The base holds a 53 kg robot arm with 14 kg payload on a machine plate indoors and houses its first drive; it sees 800 N m of tipping and 800 N m about the vertical axis, and 200 are needed a year. Measured from plate and axis, it meets four M8 bolts on a 226 mm circle with 6 mm pins 13 mm beside two opposite ones; a drive flange of 160 mm landing 169 mm up, with twelve M6, a 5 mm dowel and a 4 mm hole for the light's lead on 148 mm, a 136 mm register and a body hanging to 48 mm; and a 181 mm light ring at 191 mm. Three hatches, 140 x 128 mm, lie at front and sides on faces leaning in 10°, centred 89 mm out and 75 mm up; a connector plate with M4 screws at 80 x 56 mm sits 172 mm behind the axis, centred 48 mm up, and a 3 mm floor plate with seven M3 screws closes the underside.

The shape is a hollow bell with a rear box, so I sand cast it in A356 round one core, upright, with 6 mm walls, about 5 mm round the bolt pockets, and have it treated to T6 before milling. Round the hatch windows the raw casting is over 30 mm thick in places, and under the drive's flange it is a ring some 26 mm thick, so the foundry must set chills in the core at both, or milling opens pores in the gasket seats and threads. It narrows from 252 mm at the foot to 181 mm at the light ring, which leaves a 10 mm rim round the drive's flange recess.

Four feet, 40 mm wide, stand 4 mm proud. The base therefore rests on four milled pads, and the floor plate fits between them. The bolt pockets open outward and upward, so they draw from the mould and a driver reaches the heads. Their floors are spot-faced, leaving 18.4 mm under the washer. If one bolt took all the tipping, it would see 800 / 0.236 = 3.4 kN, which an M8 carries.

The hatch seats are milled flat for their gaskets, in frames 7 mm thick that give the M3 screws enough thread. Drive seat and register are bored after casting, because they set the arm's first axis.

The model, in CadQuery:

```python
"""Base."""

import math
import cadquery as cq

WALL = 5
STOCK = 2
PRINT = 30
RING_FAR = 11
POCKET_EDGE = 3
FOOT_R, FOOT_H, FOOT_W, FOOT_BOLTS, POCKET_W, POCKET_FLOOR = 126, 4, 40, 226, 25, 20
FOOT_WASHER, FOOT_PIN = (16, 8.4, 1.6), (6, 8, 13)  # ISO 7089 M8; diameter and depth of the holes for the bench's two pins, and how far beside a bolt
BELL = [(FOOT_R, FOOT_H), (125, 30), (120, 66), (107, 104), (95, 138), (91.3, 165), (90.5, 193)]  # r, z
BOX_HALF, BOX_BACK, BOX_TOP, BOX_SCREWS, BOX_WINDOW = 52, 172, 94, (80, 56), (64, 46)
HATCH_SEAT, HATCH_TILT, HATCH_SIDES = (-89, 75), 10, (0, 90, 270)  # y and z of the seat's middle, its lean, and where the three stand
HATCH = [(70, -66, 8), (67, -15, 200), (57, 30, 200), (47, 62, 8)]  # half outline: x, y, radius
HATCH_WINDOW = [(48, -56, 8), (46, -10, 200), (31, 52, 8)]
HATCH_SCREWS = [(side * x, y) for side in (1, -1) for x, y in ((57, -50), (44, 35))]
FIT = 0.03
WIDER = 8  # a roll joint's bearing stands so far before the output face of the plain drive

# The drive that stands in the base
ROLL_FACE = 202
OD, FLANGE, FLANGE_T, COLLAR, DOWEL = 135, 160, 8, 12, 5
MOUNT, MOUNT_SCREW = (6, 12, 148), 30  # thread, count and circle; length
SEAT = ROLL_FACE - WIDER - 25
SEAT_DEPTH = 2 * MOUNT[0] + 6
TOP = ROLL_FACE - RING_FAR
LIGHT_AT = 255
LIGHT_HOLE = 4
PITCH = {3: 0.5, 6: 1}
CLEAR_M8 = 9

BASE_WALL = 6
FLOOR_BORE = 196
FRAME_T = 7
FOOT_AT = (45, 135, 225, 315)
FLOOR_SCREWS = [(0, -118), *((x * side, y) for side in (1, -1) for x, y in ((118, 0), (48, 103), (40, 160)))]


def spun(*points):
    """A solid of revolution about Z, from points (r, z)."""
    return cq.Workplane("XZ").polyline(points).close().revolve(360, (0, 0, 0), (0, 1, 0))


def drilled(d, depth, core, deep):
    """The room that a blind hole takes below its mouth, with the drill's point."""
    return spun((0, 0), (d / 2, 0), (d / 2, -depth), (core / 2, -depth), (core / 2, -deep), (0, -deep - 0.3 * core)).val()


def tapped(m, engaged):
    pitch = PITCH[m]
    thread = math.ceil(2 * (engaged + 1.5 * pitch)) / 2
    return drilled(m, thread, m - pitch, math.ceil(2 * (thread + 2 * pitch)) / 2)


def reamed(d, depth):
    return drilled(d, depth, d - 0.2, depth + 1)


def mirrored(half):
    """A whole outline, anticlockwise, from its right half listed upward."""
    return [*half, *((-x, y, r) for x, y, r in reversed(half))]


def outline(corners, grow=0, z=0):
    """A convex outline (x, y, radius), anticlockwise, grown by so much."""
    spots = [cq.Vector(x, y, 0) for x, y, _ in corners]
    path = cq.Workplane("XY", origin=(0, 0, z))
    for i, (p, (_, _, r)) in enumerate(zip(spots, corners)):
        a, b = (p - spots[i - 1]).normalized(), (spots[(i + 1) % len(spots)] - p).normalized()
        out_a, out_b = cq.Vector(a.y, -a.x, 0), cq.Vector(b.y, -b.x, 0)
        radius = max(r + grow, 0) if r else 0
        centre = p + (out_a + out_b) * ((grow - radius) / (1 + out_a.dot(out_b)))
        start, end = centre + out_a * radius, centre + out_b * radius
        path = path.lineTo(start.x, start.y) if i else path.moveTo(start.x, start.y)
        if radius:
            middle = centre + (out_a + out_b).normalized() * radius
            path = path.threePointArc((middle.x, middle.y), (end.x, end.y))
    return path.close().val()


def prism(corners, z0, z1, at, grow=0):
    solid = cq.Solid.extrudeLinear(outline(corners, grow, z0), [], cq.Vector(0, 0, z1 - z0))
    return cq.Workplane(obj=solid.moved(at))


def drafted(*wires):
    return cq.Workplane(obj=cq.Solid.makeLoft(list(wires), True))


def at_feet(body):
    return cq.Workplane().newObject([body.val().moved(cq.Location((0, 0, 0), (0, 0, 1), a)) for a in FOOT_AT])


def hatch_frame(turn):
    return cq.Location((0, 0, 0), (0, 0, 1), turn) * cq.Location((0, *HATCH_SEAT), (1, 0, 0), 90 - HATCH_TILT)


def bell(less=0):
    curve = [(r - less * (1.06 if 60 < z < 150 else 1), z) for r, z in BELL]
    return (
        cq.Workplane("XZ")
        .moveTo(0, FOOT_H)
        .lineTo(*curve[0])
        .spline(curve[1:], includeCurrent=True)
        .lineTo(0, BELL[-1][1])
        .close()
        .revolve(360, (0, 0, 0), (0, 1, 0))
    )


def bolt_pocket(more=0):
    """Open outward and upward, with draft."""
    return drafted(*(outline(mirrored([(w / 2, FOOT_BOLTS / 2 - w / 2, w / 2 - 0.2), (w / 2 + 1, 150, 0)]), 0, z)
                     for w, z in ((POCKET_W + 2 * more, POCKET_FLOOR + STOCK - (FOOT_H + 17) * bool(more)), (POCKET_W + 2 * more + 6, 150))))


def rear_box(less=0):
    back = BOX_BACK + STOCK if not less else BOX_BACK - 8
    return drafted(*(outline(mirrored([(BOX_HALF - less - lean, 60, 0), (BOX_HALF - less - lean, back + 2.5 - lean, 5)]), 0, z)
                     for z, lean in ((FOOT_H, 0), (BOX_TOP - less, 2.5))))


# Outside
body = bell()
skin = body.shells().val()
pockets = at_feet(bolt_pocket())


def on_pocket_mouth(edge):
    """Whether the bell's skin and a pocket meet along an edge."""
    middle = cq.Vertex.makeVertex(*edge.positionAt(0.5).toTuple())
    return middle.distance(skin) < 0.01 and any(middle.distance(pocket) < 0.01 for pocket in pockets.vals())


foot = drafted(*(outline(mirrored([(FOOT_W / 2, 100, 3), (FOOT_W / 2, 123.5, 3)]), grow, z) for grow, z in ((-0.2, 0), (0, FOOT_H))))
outside = (
    body.cut(pockets)
    .edges()
    .filter(on_pocket_mouth)
    .fillet(POCKET_EDGE)
    .union(rear_box().edges(">Z and (not <Y)").fillet(4))
    .union(at_feet(foot))
)

# Core
floor = FOOT_H + 9
room = cq.Workplane("XY", origin=(0, 0, floor)).rect(400, 400).extrude(SEAT - SEAT_DEPTH - floor)
core = bell(BASE_WALL).intersect(room).cut(at_feet(bolt_pocket(WALL)))
for turn in HATCH_SIDES:
    core = core.cut(prism(mirrored(HATCH), -FRAME_T, 60, hatch_frame(turn), grow=4))
core = core.union(rear_box(BASE_WALL).intersect(room)).union(
    spun((0, -PRINT), (FLOOR_BORE / 2 - 3, -PRINT), (FLOOR_BORE / 2 - 1, FOOT_H), (FLOOR_BORE / 2 - 5, FOOT_H + 10), (0, FOOT_H + 10))
)
base = outside.cut(core)

# The recess for the drive's flange and the bore for its register, each with a lead-in at its mouth
register, recess, lead = (OD + 1) / 2, (FLANGE + 1) / 2, 0.5
bore_floor = SEAT - SEAT_DEPTH - 1
base = base.cut(
    spun((0, bore_floor), (register, bore_floor), (register, SEAT - lead), (register + lead, SEAT), (recess, SEAT),
         (recess, TOP - lead), (recess + lead, TOP), (110, TOP), (110, TOP + 40), (0, TOP + 40))
)
seat = cq.Workplane("XY", origin=(0, 0, SEAT))
m, count, circle = MOUNT
base = (
    base.cut(seat.polarArray(circle / 2, 0, 360, count).eachpoint(tapped(m, MOUNT_SCREW - FLANGE_T - COLLAR), True))
    .cut(seat.polarArray(circle / 2, 180 / count, 360, 1).eachpoint(reamed(DOWEL + FIT, 5), True))
    # For the light strip's lead, between two of the flange's screws
    .cut(cq.Workplane("XY", origin=(0, 0, SEAT)).polarArray(circle / 2, LIGHT_AT, 360, 1).circle(LIGHT_HOLE / 2).extrude(-SEAT_DEPTH - 1))
)

# Hatches
for at in map(hatch_frame, HATCH_SIDES):
    base = (
        base.cut(prism(mirrored(HATCH), 0, 50, at))
        .cut(prism(mirrored(HATCH_WINDOW), -FRAME_T - 1, 1, at))
        .cut(cq.Workplane(cq.Plane(at)).pushPoints(HATCH_SCREWS).circle(3 / 2).extrude(-FRAME_T - 0.5))
    )

# Rear box
box_face = (0, BOX_BACK, 48)
base = (
    base.cut(cq.Workplane("XY", origin=(0, BOX_BACK + 5, 48)).box(150, 10, 110))
    .cut(cq.Workplane("XZ", origin=box_face).rect(*BOX_WINDOW).extrude(9).edges("|Y").fillet(8))
    .cut(cq.Workplane("XZ", origin=box_face).rarray(*BOX_SCREWS, 2, 2).circle(4 / 2).extrude(8.5))
)

# Foot bolts with their spot faces, the bench's pins, and the floor's screws
pin, deep, beside = FOOT_PIN
bolt_r, pocket_floor = FOOT_BOLTS / 2, POCKET_FLOOR + STOCK
base = (
    base.cut(cq.Workplane("XY").polarArray(bolt_r, FOOT_AT[0], 360, 4).circle(CLEAR_M8 / 2).extrude(pocket_floor))
    .cut(
        cq.Workplane("XY", origin=(0, 0, pocket_floor))
        .polarArray(bolt_r, FOOT_AT[0], 360, 4)
        .circle(FOOT_WASHER[0] / 2 + 1)
        .extrude(-STOCK - FOOT_WASHER[2])
    )
    .cut(
        cq.Workplane(cq.Plane((0, 0, 0), (1, 1, 0), (0, 0, -1)))
        .pushPoints([(bolt_r, beside), (-bolt_r, -beside)])
        .eachpoint(reamed(pin, deep), True)
    )
    .cut(
        cq.Workplane(cq.Plane((0, 0, FOOT_H), (-1, 0, 0), (0, 0, -1)))
        .pushPoints(FLOOR_SCREWS)
        .eachpoint(tapped(3, 5), True)
    )
)

result = base
```
